- A gear wheel that must reach over a fixed bridge in a servo, and hold the pinion above it. Heights are from the deck.
- On its axis stand the bridge, 7 mm across up to 3.2; a post, 4.8 across up to 4.6; and a bush, 4 across up to 4.9.
- Its steel pinion rests on that bush: twelve teeth, module 0.3, profile shift +0.4, turned down to 3.9 mm across, from 4.9 to 6.3, then a shoulder.
- Driving pinion: 12 teeth, module 0.3, 20°, profile shift +0.4, at 9.0 mm centres, from 0 to 2.7. Ratio 4:1; scatter may close the centres by 0.09.
- Below the teeth, another wheel rises to 0.3. Above them, on the driving pinion's axis, a gear 6.9 across starts at 2.7, and one 14.7 across at 7.8.
- Float 0.3 upward; keep 0.3 to the gears above and below.
- 27 mN m arrives at the teeth; 975 rpm.
- 50,000 a year.

The teeth must run low and the pinion sits high, with the bridge between them, so the wheel becomes a bell. It is turned from brass bar from both ends, broached and hobbed. Brass cuts quickly, and the tooth force is only 27/1.8 = 15 N.

The toothed rim has 48 teeth and stands from 0.6 to 2.1 mm, 1.5 mm thick. That leaves 0.3 mm to the gears below and above at either end of the float. A profile shift of -0.45 and thinned teeth give room for centres that close.

The bell's bore of 7.8 mm clears the bridge by 0.4 mm a side. Its outside of 9.4 mm leaves 0.85 mm to the 6.9 mm gear, and the wall is 0.8 mm. The top is 1.3 mm thick, from 5.0 to 6.3 mm. It has twelve grooves, 3.88 mm across, in which the pinion's teeth are 0.02 mm tight and drive by shape.

The part in build123d (millimetres):

```python
"""Second wheel. A bell that stands over the motor pinion's bridge.

The part's z = 0 is its underside, 0.6 mm above the deck. The constants that end in _Z are heights from the case's underside, 25.3 mm below the deck.
"""

import math
from build123d import *

WELL_Z = 23.7
HOOD_POST_Z = 29.9
PRESSURE_ANGLE, SHIFT, BACKLASH = 20, 0.4, 0.015
WHEEL_SHIFT = -0.45
WHEEL_BACKLASH = 0.04
SECOND_WHEEL = (0.3, 48, WHEEL_SHIFT, WHEEL_BACKLASH)
SECOND_PINION = (0.3, 12, SHIFT, BACKLASH)
EDGE = 0.1  # half the chamfer on turned edges
END_FLOAT, GEAR_GAP = 0.3, 0.3  # of the gears on each axis, and between overlapping faces once that float is taken up
BUSH_FLANGE_T = 0.3
STUB_PRESS = 0.02
SMALL_STUB = (3.9, 3.2, 0.56)
FIRST_STUB_L = 1.3
SECOND_STUB_L, SECOND_WHEEL_T = 1.4, 1.5
BELL_D, BELL_BORE_D, BELL_TOP_T = 9.4, 7.8, 1.3
FIRST_Z = WELL_Z + BUSH_FLANGE_T
SECOND_Z = HOOD_POST_Z + BUSH_FLANGE_T
SECOND_WHEEL_Z = FIRST_Z + FIRST_STUB_L + END_FLOAT + GEAR_GAP
BELL_H = SECOND_Z + SECOND_STUB_L - SECOND_WHEEL_Z
UP = Align.CENTER, Align.CENTER, Align.MIN


def tan(degrees):
    return math.tan(math.radians(degrees))


def level(z):
    return Plane.XY.offset(z)


def round_edges(part, d, z):
    """The circular edges of that diameter at that height."""
    return [e for e in part.edges().filter_by(GeomType.CIRCLE) if abs(2 * e.radius - d) < 0.12 and abs(e.arc_center.Z - z) < 1e-4]


def tip_d(gear):
    module, teeth, shift, _ = gear
    return module * (teeth + 2 + 2 * shift)


def gear_outline(gear, z=0):
    """Involute teeth, 2.25 modules deep, the first one on +x."""
    module, teeth, shift, backlash = gear
    pitch_r, tip_r = module * teeth / 2, tip_d(gear) / 2
    root_r, base_r = tip_r - 2.25 * module, pitch_r * math.cos(math.radians(PRESSURE_ANGLE))
    thickness = module * (math.pi / 2 + 2 * shift * tan(PRESSURE_ANGLE)) - backlash

    def involute(r):
        angle = math.acos(min(base_r / r, 1))
        return math.tan(angle) - angle

    def flank(r, tooth, side):
        angle = 2 * math.pi * tooth / teeth + side * (thickness / 2 / pitch_r + involute(pitch_r) - involute(r))
        return r * math.cos(angle), r * math.sin(angle)

    foot_r = max(root_r, base_r)
    radii = [foot_r, (foot_r + tip_r) / 2, tip_r]
    with BuildSketch(level(z)) as outline:
        with BuildLine():
            for tooth in range(teeth):
                for side in (-1, 1):
                    ThreePointArc(*[flank(r, tooth, side) for r in radii])
                    if foot_r > root_r:
                        Line(flank(root_r, tooth, side), flank(foot_r, tooth, side))
                RadiusArc(flank(tip_r, tooth, -1), flank(tip_r, tooth, 1), -tip_r)
                RadiusArc(flank(root_r, tooth, 1), flank(root_r, tooth + 1, -1), -root_r)
        make_face()
    return outline.sketch


def stub_socket(stub, teeth, grip=STUB_PRESS):
    """The grooved hole in a wheel; the stub's tips are that much tight in it."""
    stub_d, pilot_d, groove_w = stub
    with BuildSketch() as socket:
        with PolarLocations(stub_d / 2 + EDGE, teeth):
            Rectangle(stub_d - pilot_d, groove_w, align=(Align.MAX, Align.CENTER))
        Circle((stub_d - grip) / 2, mode=Mode.INTERSECT)
        Circle(pilot_d / 2)
    return socket.sketch


with BuildPart() as wheel:
    extrude(gear_outline(SECOND_WHEEL), SECOND_WHEEL_T)
    Cylinder(BELL_D / 2, BELL_H, align=UP)
    Cylinder(BELL_BORE_D / 2, BELL_H - BELL_TOP_T, align=UP, mode=Mode.SUBTRACT)
    chamfer(round_edges(wheel, BELL_D, BELL_H) + round_edges(wheel, BELL_BORE_D, 0), 2 * EDGE)
    extrude(stub_socket(SMALL_STUB, SECOND_PINION[1]), BELL_H, mode=Mode.SUBTRACT)

result = wheel.part
```
